The wing shell of a hand-thrown aeroplane is foam only 1.5 mm thick between ribs up to 100 mm apart. Fingers would dent it. It needs an outer layer on its curved upper side that also stiffens it.

Datum: x from the centreline, y aft from the leading edge, z up from the flat underside.

- Upper surface: tangent arcs from y = 8, z = 0, of radius 8 to a slope of 60°, 35 to 22°, 180 to level, then 405 down to the trailing edge at y = 258.
- Tips: bevelled from below at 45°, reaching x = ±1,000.
- Nacelles: openings at x = ±(180 to 240), back to y = 100.
- Ailerons: openings at x = ±(296 to 920), from y = 230.
- Lamp: a 12.3 × 7.3 mm seat at x = −885, y = 224.
- Added mass: at most 40 g.
- Thirty a year, painted, outdoors.

Glass cloth laminated to the foam with epoxy puts stiff fibres at the outer face, where bending stresses them most. It is drawn 0.1 mm thick over a 0.15 mm bond line. That gap only allows for the routed foam's roughness and must not be filled: solid epoxy in it would weigh 0.15 mm × 1.15 g/cm³ ≈ 170 g/m², or about 86 g over the wing. Cloth of 25 g/m² is instead pressed down onto the foam with about its own weight of epoxy, and the excess is blotted off. With its resin it then weighs about 50 g/m², so roughly 0.5 m² adds 25 g.

The surface curves in one direction only. The cloth can therefore be cut flat by laser and rolled over the wing without darts. One piece covers the full span, so no seam crosses the middle, where bending is greatest.

It starts below the nose, where the surface has turned 45° up from the underside. The leading edge is thus wrapped, and the cloth's front edge lies below it. It ends about 1 mm before the trailing edge. The ends follow the tips' bevel, and the openings for nacelles, ailerons and lamp are cut to their outlines.

The model, in build123d:

```python
"""Wing cover."""

import math
from build123d import *

CUT = Mode.SUBTRACT
STARBOARD, PORT = SIDES = (-1, 1)
GLUE = 0.15  # bond line against routed foam
CLOTH = 0.1
TAB = 16
SPAN, CHORD, TIP_BEVEL = 2000, 258, 45
AEROFOIL = [(8, 60), (35, 22), (180, 0), (405, -26)]  # tangent arcs from the flat underside over the nose: radius, slope at the end
AILERON_X = (296, 920)
AILERON_Y = 230
COVER_SLOPES = (135, -25)
STROBE = (12, 7, 4.5)
STROBE_AT = (-885, 224)
MOTOR_X = 210
NACELLE_WIDTH = 60
NACELLE_END = 100
NOTCH_CORNER = 6


def sin(degrees):
    return math.sin(math.radians(degrees))


def cos(degrees):
    return math.cos(math.radians(degrees))


def tan(degrees):
    return math.tan(math.radians(degrees))


def patch(u0, u1, v0, v1, radius=0, mode=Mode.ADD):
    """A rectangle between limits, in the sketch at hand."""
    with Locations(((u0 + u1) / 2, (v0 + v1) / 2)):
        if radius:
            RectangleRounded(abs(u1 - u0), abs(v1 - v0), radius, mode=mode)
        else:
            Rectangle(abs(u1 - u0), abs(v1 - v0), mode=mode)


def about(middle, length=TAB):
    return middle - length / 2, middle + length / 2


def aerofoil_arcs(inset=0):
    """Centre, radius and the slopes at both ends of each arc of the upper surface."""
    (y, z), slope, arcs = (AEROFOIL[0][0], 0), 180, []
    for radius, end in AEROFOIL:
        centre = (y + radius * sin(slope), z - radius * cos(slope))
        arcs.append((centre, radius - inset, slope, end))
        (y, z), slope = on_arc(centre, radius, end), end
    return arcs


def on_arc(centre, radius, slope):
    return (centre[0] - radius * sin(slope), centre[1] + radius * cos(slope))


def wing_height(y, inset=0):
    centre, radius = next(arc[:2] for arc in aerofoil_arcs(inset) if y <= on_arc(*arc[:2], arc[3])[0])
    return centre[1] + math.sqrt(radius**2 - (y - centre[0]) ** 2)


def tip_heel():
    """Where the tip's bevel leaves the underside."""
    return SPAN / 2 - wing_height(aerofoil_arcs()[-1][0][0]) / tan(TIP_BEVEL)


def tip_plane(side):
    return Plane((side * tip_heel(), 0, 0), z_dir=(-side * sin(TIP_BEVEL), 0, cos(TIP_BEVEL)))


def wing_notches():
    """For the nacelles and the ailerons."""
    with BuildSketch() as notches:
        for side in SIDES:
            patch(*about(side * MOTOR_X, NACELLE_WIDTH), -20, NACELLE_END, NOTCH_CORNER)
            patch(side * AILERON_X[0], side * AILERON_X[1], AILERON_Y, CHORD + 10, 1.5)
    return notches.sketch


def strobe_seat(corner=1.6):
    with BuildSketch() as seat:
        patch(*about(STROBE_AT[0], STROBE[0] + 2 * GLUE), *about(STROBE_AT[1], STROBE[1] + 2 * GLUE), corner)
    return seat.sketch


def cloth_arcs(inset, first, last):
    """The arcs of the upper surface between two slopes."""
    return [(centre, radius, min(start, first), max(end, last)) for centre, radius, start, end in aerofoil_arcs(inset) if end < first and start > last]


def wing_cloth(inset, slopes, half):
    """A layer of cloth along the span, whose upper face lies that far under the upper surface."""
    faces, notches = [[[on_arc(centre, radius, slope) for slope in (start, (start + end) / 2, end)] for centre, radius, start, end in cloth_arcs(depth, *slopes)] for depth in (inset, inset + CLOTH)], wing_notches()
    with BuildPart() as cloth:
        with BuildSketch(Plane.YZ):
            with BuildLine():
                for points in faces[0] + faces[1]:
                    ThreePointArc(*points)
                for end in (0, -1):
                    Line(*[arcs[end][end] for arcs in faces])
            make_face()
        extrude(amount=half, both=True)
        extrude(notches, 60, mode=CUT)
    return cloth.part


cloth, seat = wing_cloth(-GLUE - CLOTH, COVER_SLOPES, SPAN / 2 + 1), strobe_seat(0)
with BuildPart() as cover:
    add(cloth)
    for side in SIDES:
        split(bisect_by=tip_plane(side))
    extrude(seat, 60, mode=CUT)

result = cover.part
```
